A ring round the middle of an open wooden globe, both as its equator and to hold its ribs apart. Measure from the globe's centre.

- Eight upright ribs, 2.8 mm thick, stand at 45 degree steps. At the middle they run from 40.5 mm radius to a seat at 47.7 mm.
- Each seat ends upward in a small ledge, 1.4 mm above centre. The ring comes from below and stops there.
- It should lie evenly about the middle height and stand out clearly from the ribs.
- A satellite circles outside it, no nearer than 75 mm from the axis. Another passes lower, its wings 8 mm below centre.
- It carries only its own weight and the light grip of the ribs.
- Pushed on by hand, no glue. Indoors; 20,000 a year.

With the ledges 1.4 mm above centre, a 2.8 mm sheet lies evenly about the equator. Laser-cut plywood gives that and the fine slots in one operation.

The bore is 91 mm, so the ring reaches 2.2 mm in past the seats. Eight slots, 2.72 mm wide, take the ribs and grip them on both faces, which also fixes their spacing. The slots end at 47.66 mm radius, 0.04 mm inside the seats, so the ring is snug all round and stays up by friction.

The outside diameter is 115 mm. The ring then stands 9 mm proud of the ribs, keeps 17 mm from the satellite outside it and stays more than 6 mm above the other one's wings. Nearly 10 mm of wood remains outside each slot, enough for pushing it on by hand.

Two saw-tooth notches, opposite each other, open from the bore between ribs.

The model, in CadQuery:

```python
"""Equator ring. z = 0 is its underside, 1.4 mm below the globe's centre."""

import math
import cadquery as cq

PLY = 2.8  # poplar sheet of a nominal 3, as sanded
SHEET = PLY  # as measured, in classes of 0.05: the slots' width follows it, and no other fit does
GRIP = 0.08
SLOT = SHEET - GRIP
GLOBE_R = 48.5
RIB_WIDTH = 8
RIBS = 8
RIB_INNER_R = GLOBE_R - RIB_WIDTH
EQUATOR_D, EQUATOR_BORE, EQUATOR_SEAT = 115, 91, 47.7
TOOTH_FROM, TOOTH_TO = 4, 16  # degrees anticlockwise from the slots on +x and -x


def polar(radius, degrees):
    return radius * math.cos(math.radians(degrees)), radius * math.sin(math.radians(degrees))


tooth = [polar(EQUATOR_BORE / 2, TOOTH_FROM), polar(GLOBE_R, TOOTH_TO), polar(RIB_INNER_R, TOOTH_TO)]
ring = (
    cq.Workplane("XY")
    .circle(EQUATOR_D / 2)
    .circle(EQUATOR_BORE / 2)
    .extrude(PLY)
    .polarArray(RIB_INNER_R, 0, 360, RIBS)
    .rect(EQUATOR_SEAT - GRIP / 2 - RIB_INNER_R, SLOT, centered=(False, True))
    .cutBlind(PLY)
)
teeth = cq.Workplane("XY").polyline(tooth).close().extrude(PLY)

result = ring.cut(teeth).cut(teeth.rotate((0, 0, 0), (0, 0, 1), 180))
```
